Fitters must reach the wheel units of a transfer cart through its side wall. Design the removable cover for one such opening.

The opening is 574 × 384 mm with 8 mm corners, in a wall 5 mm thick. A steel frame is welded behind it. The frame's own window is 530 × 340 mm on the same centre, so there is a ledge all round for the cover to rest on. The frame is 6 mm thick.

The cover should lie flush with the wall, so that nothing catches on it as the cart passes. One person takes it off with a hand tool. It bears no load beyond knocks. 120 a year.

To lie flush, the cover must be as thick as the wall: 5 mm. I laser cut it from S235 at 570 × 380 mm, which leaves 2 mm all round for paint and for setting it in place. The 6 mm corners keep that gap even round the opening's 8 mm ones.

It overlaps the frame by 20 mm on every side. Six M6 screws hold it, three along the top and three along the bottom, in 6.6 mm clearance holes. They sit 12 mm from the edge, so 8 mm of frame remains between each screw's axis and the frame's window. The middle pair keeps the long edges from rattling.

The cover weighs 0.57 × 0.38 × 0.005 × 7,850 = 8.5 kg, which one person can hold while undoing the last screw. The rounded screw heads stand 3.3 mm proud of the wall; hinges would stand out further.

The model, in FreeCAD:

```python
"""Hatch."""

import FreeCAD as App
import Part
from FreeCAD import Vector

SKIRT_T = 5
HATCH_W = 570
HATCH_H = 380
HATCH_R = 6
HATCH_EDGE = 12
CLEAR = {3: 3.4, 4: 4.5, 5: 5.5, 6: 6.6, 8: 9, 10: 11, 12: 13.5, 16: 17.5, 20: 22}


def cover_screws(w, h, across):
    return [((k / (across - 1) - 0.5) * (w - 2 * HATCH_EDGE), s * (h / 2 - HATCH_EDGE)) for s in (-1, 1) for k in range(across)]


HATCH_SCREWS = cover_screws(HATCH_W, HATCH_H, 3)

hatch = Part.makeBox(HATCH_W, HATCH_H, SKIRT_T, Vector(-HATCH_W / 2, -HATCH_H / 2, 0))
corners = [e for e in hatch.Edges if e.BoundBox.ZLength > SKIRT_T / 2]
hatch = hatch.makeFillet(HATCH_R, corners)
holes = [Part.makeCylinder(CLEAR[6] / 2, SKIRT_T + 2, Vector(x, y, -1)) for x, y in HATCH_SCREWS]
hatch = hatch.cut(holes)

result = hatch
Part.show(result)
```
